We need the cross member that lets the two front casters of a 600 kg shelf-carrying robot follow the floor.

It rocks 3° each way on a level shaft that runs lengthwise, 90 mm above the floor on the centre line. The shaft is pressed in from behind, and its 30 mm seat is 20.5 mm long. The casters swivel 108 mm to each side, about axes 15 mm ahead of the part's mid-plane, and their wheels trail by 22 mm. Each hangs under a steel pad whose top face is 102.7 mm above the floor and, where this part crosses it, reaches from 73 to at least 170 mm off the centre line. The pads are welded to this part. Caster bolt heads leave 15 mm behind the part's mid-plane.

An electronics box hangs 50 mm above the shaft's axis. In a hard stop each caster carries 1.9 kN. Indoor use; 1,000 a year.

The load is mostly bending in one upright plane, so a single plate on edge does the job. I cut it by laser from 19 mm S355. That fits the 20.5 mm shaft seat, and its 9.5 mm half-thickness clears the bolt heads.

Each arm has a flat underside at 102.7 mm that lies on the pad, and ends 156 mm out, 48 mm past the caster's axis. The middle drops to 63 mm above the floor, so that 12 mm of steel remains under the shaft's hole. Its top is at 128 mm, below the box at 140 mm.

The arm is weakest where it leaves the hub, 58 mm out and 22.6 mm deep: 1,900 N × 50 mm / 1,622 mm³ = 59 MPa. With the casters swung forward, their wheels stand 15 + 22 = 37 mm ahead of the mid-plane and twist the arm: even at the full load that is 1,900 N × 37 mm / 1,788 mm³ = 39 MPa of shear. Swung outward, the wheels stand 22 mm further out instead, and the bending rises to 1,900 N × 72 mm / 1,622 mm³ = 84 MPa. Even both at their worst at once would make only √(84² + 3 × 39²) = 108 MPa, and the plate yields at 345 MPa. Corners have 6 mm radii.

The pads' welds pull the plate, so the shaft's hole is bored after welding. It has a 0.5 mm lead-in for the press, on the rear face only, where the shaft comes in; on the front face it would do nothing for the press. The outline is the same both ways round, so the plate is welded either way and the lead-in is cut on its rear face when the hole is bored.

The model, in CadQuery:

```python
"""Caster beam, drawn lying flat: x runs across the robot from its centre line, y is the height above the floor,
and z runs rearward through the plate to the face with the lead-in, where the shaft comes in."""

import cadquery as cq

T13 = 12.7
T19 = 19.05
LEAD_IN = 0.5
PIVOT_Z = 90
FRONT_CASTER = (-368, 108)
CASTER_H = 90
PIVOT_D = 30
NOSE_R = 6


def seats(part, points, diameter, lead_in=LEAD_IN):
    """Reamed or bored holes in a plate, with a lead-in at the top."""
    return (
        part.faces(">Z")
        .workplane(origin=(0, 0, 0))
        .pushPoints(points)
        .cskHole(diameter, diameter + 2 * lead_in, 90)
    )


hub, seat, end = 27, CASTER_H + T13, FRONT_CASTER[1] + 48
half = [(hub - 8, PIVOT_Z - hub), (58, seat), (end, seat), (end, seat + 14), (hub, 128)]
part = (
    cq.Workplane("XY")
    .polyline([*half, *((-y, z) for y, z in reversed(half))])
    .close()
    .extrude(T19)
    .edges("|Z")
    .fillet(NOSE_R)
)

result = seats(part, [(0, PIVOT_Z)], PIVOT_D)
```
